- Job: carry a glass code disc on the end of a motor shaft at up to 6,000 rpm, and come off again for repair.
- Datum: the shaft's end face; plus is beyond it.
- Shaft: 1:10 taper, 10 mm at the datum, 8 mm long, with an M4 thread in its end. Any angular position will do.
- Disc: soda-lime glass, 44 mm across, 1 mm thick, bore 16.4 mm, its near face at +6 mm. It is centred by its track while the shaft turns, then bonded.
- Fixed screen: a plate with an 18 mm hole, from +2.5 to +3.3 mm. The part reaches through it to the shaft, put in from beyond.
- Fixed circuit board: begins at +9.5 mm and has no hole for the shaft.
- Warm, dry housing; changes of temperature must not crack the glass.
- 20,000 a year.

Glass decides the material: ferritic stainless 430 grows within 2 ppm/K of it. The hub is turned from bar, and the disc's seat is cut last so that it runs true.

The bore matches the taper, which centres without play. An M4 screw draws the hub on through a floor 2.5 mm thick, which stays 0.8 mm clear of the shaft's end so that the taper seats first. The floor is threaded M5: the M4 passes freely, and a longer M5 screw pushes the hub off.

The body is 16 mm across, leaving 1 mm all round in the screen. That also gives the disc's bore 0.2 mm all round for centring.

The disc rests on a narrow ring of the 24 mm flange. Outside it the flange is set back 0.15 mm for a line of elastic adhesive. The screw's head, on a 1 mm spring washer, sinks into an 8 mm well and stays 1.2 mm below the board.

The part in CadQuery (millimetres):

```python
"""Encoder hub. One M4 screw draws it on the shaft's self-locking taper, at any angle: the controller stores the angle to the poles. An M5 screw pushes it off.

Z points beyond the shaft. z = 0 is the hub's open end; the shaft's end face, the brief's datum, is at z = 7.5. HUB_X and STUB_X place these two from the motor's flange face.
"""

import cadquery as cq

STUB_D = 10
STUB_X = 113
CONE = 1 / 10
HUB_X, HUB_D, HUB_L, HUB_FLANGE_D, HUB_FLANGE_T, DISC_Z = 105.5, 16, 15, 24, 1.5, 13.5
HUB_FLOOR, HUB_WELL_D = (8.3, 10.8), 8  # the screw's head lies sunk in the hub, under the board
GLUE_BED_D, GLUE_BED_H = 19, 0.15  # outside this the flange is set back, for a line of elastic adhesive under the disc


def section(points):
    """Half section of a round piece, from (radius, z) corners."""
    return cq.Workplane("XZ").polyline(points).close()


def hub_bore(z):
    """Radius of the shaft's taper at z in the hub."""
    return (STUB_D + CONE * (STUB_X - HUB_X - z)) / 2


r, flange, bed, (under, over) = HUB_D / 2, HUB_FLANGE_D / 2, GLUE_BED_D / 2, HUB_FLOOR
hub = section([(hub_bore(0.3) + 0.3, 0), (r - 0.3, 0), (r, 0.3), (r, DISC_Z - HUB_FLANGE_T), (flange, DISC_Z - HUB_FLANGE_T), (flange, DISC_Z - GLUE_BED_H), (bed, DISC_Z - GLUE_BED_H),
               (bed - GLUE_BED_H, DISC_Z), (r, DISC_Z), (r, HUB_L - 0.3), (r - 0.3, HUB_L), (HUB_WELL_D / 2, HUB_L), (HUB_WELL_D / 2, over), (5 / 2, over), (5 / 2, under),
               (hub_bore(under), under), (hub_bore(0.3), 0.3)]).revolve(360, (0, 0, 0), (0, 1, 0))

result = hub
```
